In a robot arm's joint the cap carries torque from the gear's small central hub out to the next link, reaching back over the stationary gear, which is 60 mm in diameter and ends 26.3 mm from the joint's split. The hub's face stands at 26.8 mm, with a 10.97 mm nose, six M3 screws on a 19 mm circle and four 2.5 mm key pins at 10 mm radius; the link has a 75 mm bore that ends 10.2 mm from the split, with eight M4 screws entering radially at 5.5 mm, and a seal of 72.7 mm bore and 2.62 mm section lies across the split, where the link is opened to 77.4 mm for the first 1.5 mm. A small circuit board sits on the cap's outer face, on two M2 screws at 12 mm radius. The highest torque is 32 N m, at the shoulder, and the highest tilt is also 32 N m, at the base, whose cap takes the shoulder motor's torque crosswise; both reverse as the arm moves; 300 are needed a year.

The path from a 19 mm screw circle to a 75 mm bore makes this a cup: a flat web, a thin cylinder over the gear and a thick rim in the link. It is turned in one piece, so hub and link stay concentric.

The web is the weak place, because the arm's tilt bends it about the hub. It is 3.7 mm thick, with stress estimated at 111 MPa. That load reverses, and 6061 would be past its fatigue limit of about 97 MPa, so the cap is 7075-T6, which bears about 160 MPa.

The cylinder has a 1.5 mm wall and a 60.6 mm bore, which clears the gear by 0.3 mm. The rim is 74.88 mm in diameter, with 0.12 mm of play in the link, and gives the M4 screws about 6 mm of thread. Its first 1.2 mm is turned down to 72.7 mm as the seal's seat. The M3 heads are sunk flush, and two M2 threads beside them hold a small circuit board.

The part in CadQuery (millimetres):

```python
"""Large output cap."""

import math
import cadquery as cq

CLEAR = 3.2  # M3, ISO 273, fine
SUNK_HEAD = 2.24  # ISO 10642: head diameter over thread diameter
RING_PLAY = 0.12
LEAD_IN = 0.3
SPLIT = 0.3
SEAL_ROOM = 1.5
OUTLET_SCREW_R = 12

pilot, pilot_len, seal = 75, 10.2, 72.7
row_z, row_n, row_m = 5.5, 8, 4
gear_od, gear_m = 60, 3
boss_pcd, boss_bore = 19, 11
dowel, dowel_at = 2.5, (30, 150, 210, 330)
cap_od, cap_t, cap_z = 63.6, 3.7, 26.8
cap_boss_top = cap_z + cap_t

# The large cap carries the whole arm's moment, and its web is as thick as its boss.
seal_r, pilot_r, cap_r = seal / 2, (pilot - RING_PLAY) / 2, cap_od / 2
inner_r, bore_r = (gear_od + 0.6) / 2, boss_bore / 2

# The half section (r, z), with a lead-in on every outer corner.
cap = (
    cq.Workplane("XZ")
    .polyline([
        (inner_r + LEAD_IN, SPLIT),
        (seal_r - LEAD_IN, SPLIT),
        (seal_r, SPLIT + LEAD_IN),
        (seal_r, SEAL_ROOM),
        (pilot_r - LEAD_IN, SEAL_ROOM),
        (pilot_r, SEAL_ROOM + LEAD_IN),
        (pilot_r, pilot_len - LEAD_IN),
        (pilot_r - LEAD_IN, pilot_len),
        (cap_r, pilot_len),
        (cap_r, cap_boss_top - LEAD_IN),
        (cap_r - LEAD_IN, cap_boss_top),
        (bore_r + LEAD_IN, cap_boss_top),
        (bore_r, cap_boss_top - LEAD_IN),
        (bore_r, cap_z + LEAD_IN),
        (bore_r + LEAD_IN, cap_z),
        (inner_r, cap_z),
        (inner_r, SPLIT + LEAD_IN),
    ])
    .close()
    .revolve(360, (0, 0, 0), (0, 1, 0))
)

# Countersunk output screws, their heads 0.1 under the face
cap = (
    cap.faces(">Z").workplane(origin=(0, 0, 0))
    .polarArray(boss_pcd / 2, 0, 360, 6)
    .cskHole(CLEAR, SUNK_HEAD * gear_m + 2 * 0.1, 90)
)

# Between the output screws; spring pins, driven in once these are tight, key flexspline, hub and cap together.
dowel_r = boss_pcd / 2 + 0.5
dowel_places = [
    (dowel_r * math.cos(math.radians(angle)), dowel_r * math.sin(math.radians(angle)))
    for angle in dowel_at
]
cap = cap.faces(">Z").workplane(origin=(0, 0, 0)).pushPoints(dowel_places).hole(dowel)

# Outlet screws
cap = (
    cap.faces(">Z").workplane(origin=(0, 0, 0))
    .pushPoints([(0, OUTLET_SCREW_R), (0, -OUTLET_SCREW_R)])
    .hole(2)
)

# Row of radial holes through the pilot
row_hole = cq.Workplane("YZ", origin=(0, 0, row_z)).circle(row_m / 2).extrude(pilot / 2)
for k in range(row_n):
    cap = cap.cut(row_hole.rotate((0, 0, 0), (0, 0, 1), k * 360 / row_n))

result = cap
```
